- Driven half of a ball clutch that protects an arm's lifting drive when the arm is blocked.
- Datum: the shaft's shoulder on which it stands; heights in mm above it.
- Shaft: 19.97 in diameter, with a 6 x 6 x 14 key at 1 to 15 that stands 2.5 out of it.
- Six steel balls, 8 in diameter, on a 42 circle, centres at 13.5. They sit in 90-degree cones in the driving wheel, whose face is at 16.
- Disc springs press the wheel on the balls with 0.76 kN. At 21 N m the wheel must ride over the balls, which stay in this part.
- Room: up to 45 from the axis. A gear wheel passes 2 below the shoulder.
- Oil bath; 604 rpm.
- One in each of 300 machines a year.

When the arm is blocked, the wheel's cones push the balls sideways and climb over them. On 45-degree flanks the springs give 0.76 kN x 21 mm = 16 N m, and friction raises that to about 21.

The carrier must not let the balls climb out too. Its pockets are 5.5 mm deep, so each ball's centre lies 1.5 mm below the face and the side force meets a straight wall. The balls stand 2.5 mm proud, across a 1 mm gap to the wheel. Pockets of 8.1 mm leave them free to turn.

The disc is 58 mm across and 15 mm thick, with 4 mm of metal outside the pockets. The keyway lies between two pockets, where the section is widest. At slip its flank carries 2.1 kN on about 2.5 x 8 mm, or 105 N/mm². For this and for the balls' contact I turn it from 20MnCr5, drill it, mill the pockets' floors flat so that the balls don't sink into a drill's cone, broach it, case-harden it and grind the bore.

The model, in FreeCAD:

```python
"""Ball carrier. It stands on the shaft's shoulder at z = 72."""

import FreeCAD as App
import Part
from FreeCAD import Vector
from math import cos, radians, sin


def polar(r, angle):
    return Vector(r * cos(radians(angle)), r * sin(radians(angle)), 0)


def circle_of(place, d, count, start=0):
    return [place + polar(d / 2, start + 360 * k / count) for k in range(count)]


KEY = {5: (5, 3, 2.3), 6: (6, 3.5, 2.8), 8: (7, 4, 3.3), 14: (9, 5.5, 3.8)}  # DIN 6885: height, depth in shaft and hub
LIFT_HIGH_Z = 88
LIFT_NUTS_Z = 70
IDLER_KEY_SHAFT = 20
IDLER_KEY_WIDTH = 6
BALL_CARRIER_D = 58
CLUTCH_BALL = 8
BALL_SINK = 1.5
IDLER_SHOULDER = LIFT_NUTS_Z + 2
IDLER_BALLS = circle_of(Vector(0, 0, LIFT_HIGH_Z - 1 - BALL_SINK), 42, 6, 30)


def block(x0, x1, y0, y1, z0, z1):
    """A box between planes."""
    return Part.makeBox(x1 - x0, y1 - y0, z1 - z0, Vector(x0, y0, z0))


def boss(d, z0, z1, place=Vector()):
    """A cylinder from z0 to z1 of place."""
    return Part.makeCylinder(d / 2, z1 - z0, place + Vector(0, 0, z0))


def revolved(profile):
    """A body of revolution about z from (diameter, z) corners."""
    points = [Vector(d / 2, 0, z) for d, z in profile]
    face = Part.Face(Part.makePolygon(points + points[:1]))
    return face.revolve(Vector(0, 0, 0), Vector(0, 0, 1), 360)


def keyed_bore(shaft, width, z0, z1):
    """A bore with a lead-in at each open end, and its keyway."""
    hole = revolved([(0, z0), (shaft + 1, z0), (shaft, z0 + 0.5), (shaft, z1 - 0.5), (shaft + 1, z1), (0, z1)])
    keyway = block(0, shaft / 2 + KEY[width][2], -width / 2, width / 2, z0, z1)
    return [hole, keyway]


part = boss(BALL_CARRIER_D, IDLER_SHOULDER, LIFT_HIGH_Z - 1)
part = part.makeChamfer(0.5, [e for e in part.Edges if isinstance(e.Curve, Part.Circle)])
for tool in keyed_bore(IDLER_KEY_SHAFT, IDLER_KEY_WIDTH, IDLER_SHOULDER, LIFT_HIGH_Z - 1):
    part = part.cut(tool)
for place in IDLER_BALLS:
    part = part.cut(boss(CLUTCH_BALL + 0.1, -CLUTCH_BALL / 2, CLUTCH_BALL, place))

result = part.removeSplitter()
Part.show(result)
```
